A robot charges through two contacts low in its nose, and something under the chassis has to hold them. Heights are above the floor; x runs forward from the tower's axis, y to the left.

The chassis plate's steel underside is at 155; over the contacts the plate is notched, 48 wide, from x 374 to its front edge. The contacts sit in an insulating block, 84 wide and 68 high, whose back lies at x 399, centred at height 120. Two M4 screws at y ±32 hold it. The live studs, at heights 96 and 144, reach 17 behind that face and need room for nuts and cables. The charger presses with 40 N on each.

On each side a bracket for the front skirt is held by two M6 screws, at x 346, heights 68 and 96. A bump there is 250 N rearward.

Castor wheels sweep 102 round x 290, y ±195. Stay 50 off the floor. Quantity: 300 a year.

I bend one strip of 3 mm S235 into a channel, open at the rear and welded under the plate by its upper edges. Two bends give a front for the contacts and two sides for the skirt brackets.

The castors leave ±93 between them; the sides stand at ±88, so 5 remain. They run back 167 from the front, and the 250 N bump lies in their plane, where sheet is stiff. The lower edge is at 55.

An opening 48 wide, from height 80 up to the plate, frees the studs and their nuts. Below it a strip 25 high is left. If that strip alone carried the contacts' 80 N, entering at the opening's edges, it would see 40 × 64 / (25 × 3²/6) = 68 MPa.

Pressed-in nuts, M4 in front and M6 in the sides, let each screw go in from outside. The sides have no other holes, so the two are alike. No cable, screw or tool has to pass through the right one, so a 20 mm window there would only make them differ.

CAD program (CadQuery, mm):

```python
"""Nose well. Under the plate between the front castors: carries the dock contacts and the front skirt's stays."""

import cadquery as cq

CONTACT_Z = (96, 144)
PLATE_Z = 155
SHEET = 3
CLINCH_M4 = 5.4
CLINCH_M6 = 8.7
WELL_HALF = 88
WELL_REAR = 232
WELL_FRONT = 399
WELL_LOW = 55
DOCK_SCREW_Y = 32
CONTACT_NOTCH_W = 48
NOSE_STAY_SCREWS = [(346, 68), (346, 96)]

# The folded sheet, open at the rear, top and bottom
well = (
    cq.Workplane("XY", origin=(WELL_REAR, 0, WELL_LOW))
    .box(WELL_FRONT - WELL_REAR, 2 * WELL_HALF, PLATE_Z - WELL_LOW, centered=(False, True, False))
    .edges("|Z and >X")
    .fillet(2 * SHEET)
    .faces("<X or |Z")
    .shell(-SHEET)
)

# Dock contact notch and its screws
notch = cq.Sketch().rect(CONTACT_NOTCH_W, 80).vertices().fillet(6)
well = (
    well.copyWorkplane(cq.Workplane("YZ", origin=(WELL_FRONT, 0, sum(CONTACT_Z) / 2)))
    .placeSketch(notch)
    .cutBlind(-SHEET)
    .pushPoints([(-DOCK_SCREW_Y, 0), (DOCK_SCREW_Y, 0)])
    .circle(CLINCH_M4 / 2)
    .cutBlind(-SHEET)
)

# Nose stay screws, through both sides
stay_holes = (
    cq.Workplane("XZ")
    .pushPoints(NOSE_STAY_SCREWS)
    .circle(CLINCH_M6 / 2)
    .extrude(WELL_HALF, both=True)
)

result = well.cut(stay_holes)
```
